This part closes the underside of a bench instrument, carries its main board and gas parts, and presents the rear connectors. Positions are from the rack's axis, y to the rear; heights are from the part's underside.

The housing's inside is a half-round of 122 mm radius in front and 244 mm wide behind, with its rear wall at y = 262. That wall has an opening up to 178 mm wide and 34 mm high. Feet, M4 studs: (±93, -45), (±108, 240). Board standoffs, 4.2 mm: x = -92 and 48 at y = 164, 209 and 254; also (-62, 254), (-22, 164), (-22, 254). Gas parts, M3: x = 75 at y = 110, 130, 180, 200. Connectors: supply at x = -77, height 17; USB at -44, 15; M8 gas union at 75, 16. A 59 mm square fan intake at (0, 106.5) and the board need air. Volume: 500 a year.

One sheet can be both floor and connector panel, so the supply, USB and gas openings keep their places relative to the board. It is 1 mm galvanised steel, laser-cut, with a single bend. Steel this thin holds pressed-in standoffs, and the zinc saves painting.

The floor follows the housing's front and sides with about 1 mm of gap: 121 mm radius in front and 242 mm wide. Its rear edge lies at y = 258.5, where the bend starts, so beside the panel the gap to the rear wall is 3.5 mm. The panel is 184 mm wide and rises to 38 mm, so it overlaps the wall's opening by at least 3 mm at the sides and 4 mm on top.

Two groups of seven slots, each 5 x 56 mm at 8 mm pitch, let air in. One group lies wholly inside the fan's intake, the other under the board. The openings are 15 mm round for the supply, 13 x 12 mm for USB and 8.3 mm for the union. Four 4.5 mm holes let the feet's studs through, and these hold the cover.

The part in build123d (millimetres):

```python
"""Bottom cover."""

from build123d import *

BASE_R = 125
BASE_BACK = 265
BASE_CORNER = 9
FOOT_H = 10
FEET = [(-93, -45), (93, -45), (-108, 240), (108, 240)]
BOTTOM_T, BOTTOM_INSET, BOTTOM_BACK = 1, 4, 258.5
PANEL_X = 92
PANEL_TOP = 48
BOTTOM_VENT, BOTTOM_VENTS, BOTTOM_VENT_PITCH = (5, 56), 7, 8  # one group under the fan, one under the board
VIAL_R = 106.5
BOARD_T = 1.6
UNION_HOLE = 8.3
MAIN_BOARD_AT = (-22, 209)
STANDOFF_H = 8
MAIN_BOARD_BOLTS = [(-70, -45), (70, -45), (-70, 45), (70, 45), (-40, 45), (0, -45), (0, 45), (-70, 0), (70, 0)]
JACK_X, USB_X = -55, -22
FILTER_AT = (75, 26)
VALVE_AT = (75, 190)
FLOW_SENSOR_AT = (75, 120)
GAS_BOLT_PITCH = 20
SIDES = (-1, 1)
CLEAR = {2.5: 2.9, 3: 3.4, 4: 4.5}
CUT = Mode.SUBTRACT


def outline(*corners):
    """A sketch through the corners (x, y), or (x, y, radius) where they are rounded."""
    area = sum(a[0] * b[1] - b[0] * a[1] for a, b in zip(corners, corners[1:] + corners[:1]))
    with BuildSketch() as s:
        Polygon(*[c[:2] for c in corners[:: 1 if area > 0 else -1]], align=None)
        for x, y, r in (c for c in corners if len(c) > 2 and c[2]):
            fillet(s.vertices().sort_by_distance((x, y, 0))[0], r)
    return s.sketch


def box(x0, y0, x1, y1, r=0):
    return outline((x0, y0, r), (x1, y0, r), (x1, y1, r), (x0, y1, r))


def disc(d, x=0, y=0):
    with BuildSketch() as s:
        with Locations((x, y)):
            Circle(d / 2)
    return s.sketch


def prism(sketch, start, end, mode=Mode.ADD, plane=Plane.XY, taper=0):
    """Extrudes a sketch between two heights over the plane."""
    return extrude(plane.offset(start) * sketch, abs(end - start), dir=plane.z_dir * (1 if end > start else -1), taper=taper, mode=mode)


def folded(path, t, r):
    """The section of a sheet t thick whose middle runs through the corners of path, bent to an inner radius r."""
    ways = [(Vector(b) - Vector(a)).normalized() for a, b in zip(path, path[1:])]
    corners = []
    for side in SIDES:
        for k in range(len(path))[::side]:
            legs = ways[max(k - 1, 0):k + 1]
            at = sum((Vector(-v.Y, v.X) * (side * t / 2) for v in legs), Vector(path[k]))
            corners.append((at.X, at.Y, 0 if len(legs) < 2 else r if legs[0].cross(legs[1]).Z * side > 0 else r + t))
    return outline(*corners)


def base_plan(inset, back=None, corner=None):
    r, back = BASE_R - inset, back or BASE_BACK - inset
    with BuildSketch() as s:
        with BuildLine():
            ThreePointArc((-r, 0), (0, -r), (r, 0))
            Polyline((r, 0), (r, back), (-r, back), (-r, 0))
        make_face()
        fillet(s.vertices().group_by(Axis.Y)[-1], corner or BASE_CORNER - inset)
    return s.sketch


def on_board(x, y):
    return MAIN_BOARD_AT[0] + x, MAIN_BOARD_AT[1] + y


STANDOFFS = [on_board(*at) for at in MAIN_BOARD_BOLTS]
GAS_BOLTS = [(x, y + s * GAS_BOLT_PITCH / 2) for x, y in (VALVE_AT, FLOW_SENSOR_AT) for s in SIDES]


def bottom_plan():
    with BuildSketch() as s:
        add(base_plan(BOTTOM_INSET, BOTTOM_BACK, 6))
        with Locations((0, VIAL_R), MAIN_BOARD_AT), GridLocations(BOTTOM_VENT_PITCH, 0, BOTTOM_VENTS, 1):
            SlotOverall(BOTTOM_VENT[1], BOTTOM_VENT[0], rotation=90, mode=CUT)
        for places, d in ((FEET, CLEAR[4]), (STANDOFFS, 4.2), (GAS_BOLTS, CLEAR[3])):
            with Locations(*places):
                Circle(d / 2, mode=CUT)
    return s.sketch


def panel_openings():
    """Supply socket, USB socket and gas inlet in the rear panel, as (x, height over the cover's underside)."""
    top = STANDOFF_H + BOARD_T
    with BuildSketch() as s:
        add(disc(15, on_board(JACK_X, 0)[0], top + 7.5))
        add(Pos(on_board(USB_X, 0)[0], top + 5.5) * box(-6.5, -6, 6.5, 6, 1))
        add(disc(UNION_HOLE, FILTER_AT[0], FILTER_AT[1] - FOOT_H))
    return s.sketch


PANEL_MIDDLE = BOTTOM_BACK + 1.5 * BOTTOM_T
BOTTOM_FOLD = [(BOTTOM_BACK - 1, BOTTOM_T / 2), (PANEL_MIDDLE, BOTTOM_T / 2), (PANEL_MIDDLE, PANEL_TOP - FOOT_H)]

t = BOTTOM_T
with BuildPart() as p:
    prism(bottom_plan(), 0, t)
    prism(folded(BOTTOM_FOLD, t, t), -PANEL_X, PANEL_X, plane=Plane.YZ)
    prism(panel_openings(), -PANEL_MIDDLE - t, -PANEL_MIDDLE + t, CUT, Plane.XZ)

result = p.part
```
